- Where: on a cargo drone's landing gear, where a level cross brace meets a leg that leans 19° from upright.
- Leg: carbon tube, 17.95 mm outside. It runs on through this part, is slid in late in assembly, and must then be held at any height.
- Brace: carbon tube, 15.95 mm outside, 2 mm wall. Its axis crosses the leg's. Its end lies 15 mm from the crossing, and a 3.2 mm upright hole goes through it 19 mm from that end.
- Load: in a hard landing the leg tries to spread, and pulls the brace with up to 300 N. Repeated landings must not work the brace loose.
- Don't crush or notch the leg.
- Wet grass, grit and rain.
- Make 400 a year.

Two tubes need two different joints. The leg is slid in late and has no fixed height, so its 18 mm sleeve is slit and drawn shut by one M3 screw. That grips all round, over 28 mm, without a hole in the carbon. The brace stays put, so it is bonded 31 mm deep in a closed branch, with an upright M3 bolt through branch and tube. Flats 20 mm apart give the bolt's head and nut a square seat.

The branch leans 19° from square to the leg. The sleeve therefore runs from 8 mm on one side of the crossing to 20 mm on the other, which centres it under the leaning branch.

Walls of 2.5 mm, and 2 mm at the flats, are ample for 300 N. The part is milled from 6061 bar, with the branch cut on an angle plate, as only that feature is out of square. It is anodised against wet and grit.

CAD program (build123d, mm):

```python
"""Brace tee."""

import math
from build123d import *

LEAD_IN = 0.5
CLEAR = {3: 3.4, 4: 4.5}
PLATE_HOLE = 3.2
CLAMP_W, CLAMP_OUT, CLAMP_SCREW_OUT, CLAMP_FILLET, CLAMP_SPOT = 12, 7.5, 3.5, 5.5, 6
SLIT_W, SAW_D, SAW_OUT = 1.5, 32, 5  # the saw's axis passes SAW_OUT beyond the lug
LEG_D = 18
SPLAY = 19
BRACE_D = 16
KNEE_D, KNEE_ENDS, KNEE_TOP, KNEE_BRANCH_D, KNEE_L, KNEE_SEAT = 23, (-8, 20), 17, 21, 46, 15
KNEE_BOLT, KNEE_FLATS = 34, 20  # an upright bolt through branch and brace
SLOPE = math.tan(math.radians(SPLAY))
X, Y, Z = Vector(1, 0, 0), Vector(0, 1, 0), Vector(0, 0, 1)


def drill(at, way, d, depth):
    """A plain hole in the piece being built."""
    add(Solid.make_cylinder(d / 2, depth, Plane(at, z_dir=way)), mode=Mode.SUBTRACT)


def seat(at, way, d, depth):
    """A bore with a lead-in."""
    drill(at, way, d, depth)
    add(Solid.make_cone(d / 2 + LEAD_IN, d / 2, LEAD_IN, Plane(at, z_dir=way)), mode=Mode.SUBTRACT)


def sleeve_outline(d, lug_w=CLAMP_W, reach=None, shoulder=0):
    """A round sleeve with a lug toward -Y, and a square shoulder toward -X if one is given."""
    reach = reach or d / 2 + CLAMP_OUT
    with BuildSketch() as outline:
        Circle(d / 2)
        Rectangle(lug_w, reach, align=(Align.CENTER, Align.MAX))
        if shoulder:
            Rectangle(shoulder, d, align=(Align.MAX, Align.CENTER))
        fillet([v for v in outline.vertices() if abs(abs(v.X) - lug_w / 2) < 0.01 and 0.01 - reach < v.Y < 0], CLAMP_FILLET)
    return outline.sketch


def slit_clamp(mouth, d, screws, slit_end):
    """Slit and M3 screw holes of a sleeve. mouth: its open end, z into the sleeve, the lug toward -y, the heads toward +x."""
    out = d / 2 + CLAMP_OUT + SAW_OUT
    with BuildSketch(Plane(mouth.origin, x_dir=mouth.z_dir, z_dir=-mouth.x_dir)) as slit:
        with Locations(((slit_end - SAW_D) / 2, -out)):
            SlotCenterToCenter(slit_end + SAW_D, SAW_D)
    extrude(slit.sketch, amount=SLIT_W / 2, both=True, mode=Mode.SUBTRACT)
    for along in screws:
        middle = mouth.from_local_coords((0, -d / 2 - CLAMP_SCREW_OUT, along))
        drill(middle, mouth.x_dir, CLEAR[3], CLAMP_W)
        drill(middle + mouth.x_dir * CLAMP_W / 2, mouth.x_dir, CLAMP_SPOT, CLAMP_W)
        drill(middle, -mouth.x_dir, 3, CLAMP_W)


KNEE_CLAMP = (Plane((0, KNEE_ENDS[0], 0), x_dir=-Z, z_dir=Y), KNEE_D, ((KNEE_ENDS[1] - KNEE_ENDS[0]) / 2,))
KNEE_BRANCH = Plane((0, 0, 0), x_dir=X, z_dir=(0, SLOPE, 1))  # along the brace; the leg runs along Y
KNEE_BOLT_HEAD = Plane(KNEE_BRANCH.from_local_coords((0, KNEE_FLATS / 2, KNEE_BOLT)), x_dir=X, z_dir=KNEE_BRANCH.y_dir)

width = KNEE_ENDS[1] - KNEE_ENDS[0]
with BuildPart() as tee:
    extrude(KNEE_CLAMP[0] * sleeve_outline(KNEE_D, shoulder=KNEE_L), amount=width)
    split(bisect_by=KNEE_BRANCH.offset(KNEE_TOP), keep=Keep.BOTTOM)
    with BuildSketch(KNEE_BRANCH.offset(KNEE_TOP)):
        Circle(KNEE_BRANCH_D / 2)
        Rectangle(2 * KNEE_BRANCH_D, KNEE_FLATS, mode=Mode.INTERSECT)
    extrude(amount=KNEE_L - KNEE_TOP)
    seat(KNEE_BRANCH.offset(KNEE_L).origin, -KNEE_BRANCH.z_dir, BRACE_D, KNEE_L - KNEE_SEAT)
    seat((0, KNEE_ENDS[1], 0), -Y, LEG_D, width)
    seat((0, KNEE_ENDS[0], 0), Y, LEG_D, width)
    drill(KNEE_BOLT_HEAD.origin, -KNEE_BOLT_HEAD.z_dir, PLATE_HOLE, KNEE_FLATS)
    slit_clamp(*KNEE_CLAMP, width)

result = tee.part
```
